A drone's motor pod has a round room for its speed controller, open at the bottom, and this part closes it and cools the board. Measured from the rotor's axis and the joint face, the rim is 43 mm in radius, and a step in the pod cuts it off 38 mm toward the arm. M3 threads sit at 36 mm radius, at ±42° and ±125° from the outboard direction. Two M3 screws at 26 mm to either side hold the board, its underside 2.5 mm inside the joint face. Its transistors heat a field of 34 x 40 mm, centred 6 mm outboard, through a 5 W/mK pad that should be squeezed to 0.8 mm. Allow 25 W in hover. A guard's band lies under the part from 31 mm radius outward. Rain must stay out: a rubber gasket, 1 mm thick and squeezed to 0.8 mm, lies between the pod's rim and this part's joint face. Yearly: 18,000.

The part is a heat sink first and a cover second. I mill it from 6061 plate, which conducts much better than die-casting alloy, and anodise it.

Inside, a table of 34 × 40 mm rises 1.7 mm, which leaves exactly 0.8 mm for the pad under the board. The pad then costs 0.0008 / (5 × 0.00136) = 0.12 K per watt, or 3 K at 25 W. Two bosses, 2.5 mm high and tapped M3, set the board's height, so the squeeze does not depend on how hard the screws are tightened. Their threads run right through and need a sealing threadlocker.

The plate is 5 mm thick. Eight grooves, 4 mm wide and 3 mm deep, leave 2 mm ribs and a closed 2 mm floor. They add about half again to the outer surface, and they end at about 31 mm radius, where the guard's band begins. The straight edge lies at 37.5 mm, clear of the pod's step by 0.5 mm.

The model, in CadQuery:

```python
"""Pod lid. Ribbed heat sink that shuts the drum and carries the speed controller. Z = 0 is its joint face."""

import math
import cadquery as cq

CLEAR = {2.5: 2.9, 3: 3.4, 4: 4.5, 5: 5.5, 6: 6.6}  # clearance holes
CORNER_8 = 4.5
DRUM_R = 43
LID_R, LID_X, LID_T, LID_SCREW_R, GUARD_SCREW_ANGLES, LID_SCREW_ANGLES = DRUM_R, -37.5, 5, 36, (-42, 42), (-125, 125)
FIN_GROOVE, FIN_PITCH, FIN_DEPTH, FIN_R = 4, 6, 3, 30
ESC_LIFT = 2.5
ESC_SCREW_Y = 26
ESC_BOSS_D = 7
HEAT_PAD, HEAT_PAD_X, HEAT_GAP = (34, 40, 1), 6, 0.8


def polar(r, angle):
    """The point r out along a heading."""
    a = math.radians(angle)
    return (r * math.cos(a), r * math.sin(a))


GUARD_SCREWS = [polar(LID_SCREW_R, a) for a in GUARD_SCREW_ANGLES]
LID_SCREWS = [polar(LID_SCREW_R, a) for a in LID_SCREW_ANGLES]
ESC_SCREWS = [(0, -ESC_SCREW_Y), (0, ESC_SCREW_Y)]


def inner_corner(edge):
    """Whether an upright edge is a corner in which a cutter leaves its radius."""
    c = edge.Center()
    return abs(c.x) < ESC_BOSS_D / 2 + 0.1 and abs(c.y) < HEAT_PAD[1] / 2 + 0.1


def lid_outline():
    y = math.sqrt(LID_R**2 - LID_X**2)
    return cq.Workplane("XY").moveTo(LID_X, -y).threePointArc((LID_R, 0), (LID_X, y)).close()


FIN_GROOVES = [(math.floor(math.sqrt(FIN_R**2 - y * y)), y) for y in (FIN_PITCH * (k - 3.5) for k in range(8))]  # half length, place

table_h = ESC_LIFT - HEAT_GAP
table = (
    cq.Workplane("XY")
    .center(HEAT_PAD_X, 0)
    .rect(*HEAT_PAD[:2])
    .extrude(table_h)
    .edges("|Z")
    .fillet(2)
    .union(cq.Workplane("XY").slot2D(2 * ESC_SCREW_Y + ESC_BOSS_D, ESC_BOSS_D, 90).extrude(table_h))
    .edges("|Z")
    .filter(inner_corner)
    .fillet(CORNER_8)
)
bosses = cq.Workplane("XY").pushPoints(ESC_SCREWS).circle(ESC_BOSS_D / 2).extrude(ESC_LIFT)

lid = lid_outline().extrude(-LID_T).union(table).union(bosses)
for half, y in FIN_GROOVES:
    groove = cq.Workplane("XY", origin=(0, y, -LID_T)).slot2D(2 * half + FIN_GROOVE, FIN_GROOVE).extrude(FIN_DEPTH)
    lid = lid.cut(groove)

lid = lid.cut(cq.Workplane("XY").pushPoints(GUARD_SCREWS + LID_SCREWS).circle(CLEAR[3] / 2).extrude(-LID_T))
lid = lid.cut(
    cq.Workplane("XY", origin=(0, 0, ESC_LIFT)).pushPoints(ESC_SCREWS).circle(3 / 2).extrude(-(ESC_LIFT + LID_T))
)

result = lid
```
